- Job: carry the winding and the magnetic flux of a built-in spindle motor, 4.0 Nm continuous, 25,000 rpm.
- Rotor: four magnet poles, 100 mm long and 36 mm in diameter over its band. Keep at least 0.4 mm of air all round.
- Outside: bonded into a water-cooled sleeve of 62 mm bore, against a shoulder with a 60 mm bore.
- Winding: three phases in star, 40 turns a phase, each turn six strands of 0.5 mm enamelled wire, laid in from the bore. Copper may fill slightly under half of a slot.
- The field alternates at 833 Hz at top speed. The whole is potted in epoxy afterwards.
- 300 a year, with no budget for press tools.

At 833 Hz thick sheet would heat itself with eddy currents, so the stack is 500 sheets of 0.2 mm NO20, bonded to 100 mm to match the magnets. The sheets are laser cut because there is no die. At 150,000 sheets a year this is the first piece to reconsider if tooling money appears.

Four poles and three phases give 12 slots, one per pole and phase. Each slot then holds 20 turns, or 23.6 mm² of copper. Between 38.6 and 52 mm diameter, with 4 mm parallel teeth, a slot has about 53 mm², a fill of 0.45.

The 37 mm bore leaves 0.5 mm of air round the rotor. Slot mouths 2 mm wide let the strands in singly. A yoke of 5 mm closes the flux path outside the slots. The outside is 61.95 mm, which leaves a thin film for the adhesive.

CAD program (CadQuery, mm):

```python
"""Stator stack."""

import cadquery as cq

SLIP = 0.05  # room for the adhesive in the sleeve, on the diameter
STACK_L = 100
STATOR_D, STATOR_BORE, SLOTS, SLOT_ID, SLOT_OD, TOOTH_W, SLOT_MOUTH = 62, 37, 12, 38.6, 52, 4, 2


def annulus(od, bore):
    return cq.Workplane("XY").circle(od / 2).circle(bore / 2).extrude(STACK_L)


def stator_slots():
    return (
        annulus(SLOT_OD, SLOT_ID)
        .polarArray(STATOR_D / 2, 180 / SLOTS, 360, SLOTS)
        .rect(STATOR_D / 2, TOOTH_W)
        .cutThruAll()
    )


slots = stator_slots()
stack = (
    annulus(STATOR_D - SLIP, STATOR_BORE)
    .cut(slots)
    .polarArray(STATOR_BORE / 2, 0, 360, SLOTS)
    .rect(3, SLOT_MOUTH)
    .cutThruAll()
)

result = stack
```
